- Seals the service hatch in the belly of a robot that drives through wet, dusty yards; the target is IP54.
- Datum: centre of the hatch.
- Above it: a flat steel frame with a clear opening of 264 x 374 mm, corner radius 3.
- Around it: a recess of 284 x 394 mm in the floor sheet.
- Below it: a flat 3 mm aluminium lid, which closes hard against the floor sheet and leaves a gap of 1.5 mm to the frame.
- Ten M4 screws pull the lid up. They stand outside the recess, up to 170 mm apart, so the closing force must stay low.
- The lid comes off for chain service, and the seal should stay on the frame.
- 40 a year.

Screws up to 170 mm apart on a 3 mm lid can't press solid rubber evenly, so the seal has to be soft. Closed-cell EPDM foam takes a large squeeze at low force and doesn't soak up water.

It is 2.2 mm thick in a gap of 1.5 mm, so it is squeezed by 0.7 / 2.2, about a third. The lid stops on the floor sheet, and nobody can overtighten it.

The ring follows the opening and is 9 mm wide, which makes it 282 x 392 outside. That leaves 1 mm to the recess all round for the foam to spread. The screws stand outside it, so nothing pierces it.

It is laser-cut in one piece. Strips would leave four corner joints to leak, and a cutting die isn't worth making for 40 a year. It is stuck to the frame.

CAD program (FreeCAD, mm):

```python
"""Hatch gasket."""

import FreeCAD as App
import Part
from FreeCAD import Vector

HATCH_OPENING = (264, 374)
HATCH_FOAM, HATCH_SEAL_W = 2.2, 9  # in a recess as deep as the floor sheet is thick, 1.5


def around_opening(size, height, wider=0):
    width, length = size[0] + 2 * wider, size[1] + 2 * wider
    block = Part.makeBox(width, length, height, Vector(-width / 2, -length / 2, 0))
    corners = [e for e in block.Edges if e.BoundBox.ZLength > height / 2]
    return block.makeFillet(3 + wider, corners)


def lid_gasket(opening):
    ring = around_opening(opening, HATCH_FOAM, HATCH_SEAL_W)
    return ring.cut(around_opening(opening, HATCH_FOAM))


def make_hatch_gasket():
    return lid_gasket(HATCH_OPENING)


result = make_hatch_gasket()
Part.show(result)
```
